Cargo of 5 kg is strapped beneath a drone, and this carrier joins it to the craft so that it goes on and off by hand. It hangs on a tray 52 mm wide, whose underside is z = 0 and whose tail lies 90 mm behind the craft's centre. Each side of the tray has a groove, open at the tail and ending 52 mm ahead of the centre. Its ledge is at z = 2.6, 2.2 mm deep, under a roof that starts 2 mm higher and slopes outward at 45 degrees.

A notch in the left side, seen from ahead, is 1.6 mm deep and runs from 75.6 to 82.4 mm behind the centre at z = 9.6 to 14.4. Plugs stick out of both sides above z = 7.6, and the ground is at z = -46. Two 20 mm straps hold the cargo, which pulls with 88 N at full thrust. 500 are needed each year.

The ground is close, so I make a flat carrier rather than a box. It is 104 mm long without its latch, with a 3.7 mm floor just under the tray and 3 mm side walls that stop below the plugs. A rib on each wall rests 1.9 mm deep on the tray's ledge.

Each strap passes through two slots, 4 x 22 mm, and lies in a channel 1.7 mm deep, clear of the tray. That leaves 2 mm of floor. With 22 N at each slot, 7.3 mm from the wall, the channel sees about 11 MPa, which PETG carries along its layers.

The left wall runs on to the rear as a latch. Its tooth enters the notch by 1.4 mm, and a tab behind the tray releases it. Printed with the floor on the bed, the latch bends along its layers instead of splitting them. The level undersides of the ribs then overhang by 2.2 mm and that of the tooth by up to 1.7 mm, so they are printed on supports. Ribs and floor taper at the front, to find the grooves easily.

CAD program (build123d, mm):

```python
"""Payload bay. z = 0 is its own underside, 4 mm below the tray's; Y runs to the rear, and -X is left, seen from ahead.

The tray is called the pan here, and the constants' heights count from the ground."""

from build123d import *

DECK_Z = 83  # the frame's level top above the floor
SPINE_T = 16
SPINE_Z = DECK_Z - SPINE_T
FIT = 0.2  # printed and moulded fits, a side
PAN_W = 52
PAN_H = 21
PAN_Z = SPINE_Z - PAN_H
RAIL_Z, RAIL_DEEP, RAIL_TIP = PAN_Z + 2.6, 2.2, 2  # the ledge that the bay hangs on
TAPER_L = 8
MOUTH_UP = 2.2
RIB_NOSE = 0.7
BAY_L, BAY_Z, BAY_WALL, BAY_GAP = 104, 42, 3, 0.3  # a flat carrier: the load is strapped beneath it
BAY_WINDOW = (46, 32)
STRAP_SLOT, STRAP_PITCH, STRAP_T = (4, 22), (42, 60), 1.7  # two 20 mm cargo straps
TOOTH, TOOTH_Y, TOOTH_Z, TAB_END = 1.4, (76, 82), (56, 60), 98  # the bay's latch, which opens with 6 N at its tab
BASE = (Align.CENTER, Align.CENTER, Align.MIN)
HANG = (Align.CENTER, Align.CENTER, Align.MAX)


def shape(points):
    """The corners of a polygon, put in anticlockwise order."""
    area = sum(a[0] * b[1] - a[1] * b[0] for a, b in zip(points, [*points[1:], points[0]]))
    return points if area > 0 else points[::-1]


def rail_profile(side, play, down=0, up=0):
    """The pan's groove, or with play the bay's rib: a level ledge under a 45 degree roof. Down and up widen it."""
    tip, root, low, top = PAN_W / 2 - RAIL_DEEP + play, PAN_W / 2 + BAY_GAP, RAIL_Z - down, RAIL_Z + RAIL_TIP - play / 3 + up
    return shape([(side * u, z) for u, z in ((tip, low), (tip, top), (root, top + root - tip), (root, low))])


def across(y, level):
    """A section of the craft at y, in a piece that stands on this level."""
    return Plane((0, y, -level), x_dir=(1, 0, 0), z_dir=(0, -1, 0))


inner, front, rear = PAN_W / 2 + BAY_GAP, -BAY_L / 2, BAY_L / 2
floor, height = PAN_Z - BAY_GAP - BAY_Z, RAIL_Z + RAIL_TIP + RAIL_DEEP + FIT - BAY_Z
low, top = (z - BAY_Z for z in TOOTH_Z)
with BuildPart() as bay:
    Box(2 * (inner + BAY_WALL), BAY_L, height, align=BASE)
    with BuildSketch(Plane.YZ):  # the floor's nose is a ramp under the pan's tail
        Polygon((front, floor - MOUTH_UP), (front + TAPER_L, floor), (rear, floor), (rear, height), (front, height), align=None)
    extrude(amount=inner, both=True, mode=Mode.SUBTRACT)
    for side in (-1, 1):  # ribs with tapered noses
        with BuildSketch(across(rear, BAY_Z)):
            Polygon(*rail_profile(side, BAY_GAP), align=None)
        extrude(amount=BAY_L - TAPER_L)
        for y, taper in ((front + TAPER_L, 0), (front, -RIB_NOSE)):
            with BuildSketch(across(y, BAY_Z)):
                Polygon(*rail_profile(side, BAY_GAP, taper, taper), align=None)
        loft(ruled=True)
    with BuildSketch(Plane.YZ.offset(-inner)):  # the left wall runs on as the latch; its tab stands behind the pan
        Polygon((rear, 0), (TAB_END, 0), (TAB_END, top), (TOOTH_Y[0], top), (TOOTH_Y[0] - top + height, height), (rear, height), align=None)
    extrude(amount=-BAY_WALL)
    with BuildSketch(Plane.XY.offset(low)):  # the tooth: a ramp ahead, square behind
        tip = TOOTH - PAN_W / 2
        Polygon((-inner, TOOTH_Y[0]), (tip, TOOTH_Y[1] - 2), (tip, TOOTH_Y[1]), (-inner, TOOTH_Y[1]), align=None)
    extrude(amount=top - low)
    with GridLocations(*STRAP_PITCH, 2, 2):
        Box(*STRAP_SLOT, floor, align=BASE, mode=Mode.SUBTRACT)
    with Locations((0, 0, floor)), GridLocations(1, STRAP_PITCH[1], 1, 2):  # the straps lie in channels, clear of the pan
        Box(STRAP_PITCH[0], STRAP_SLOT[1], STRAP_T, align=HANG, mode=Mode.SUBTRACT)
    with BuildSketch():  # window between the straps
        RectangleRounded(*BAY_WINDOW, 5)
    extrude(amount=floor, mode=Mode.SUBTRACT)

result = bay.part
```
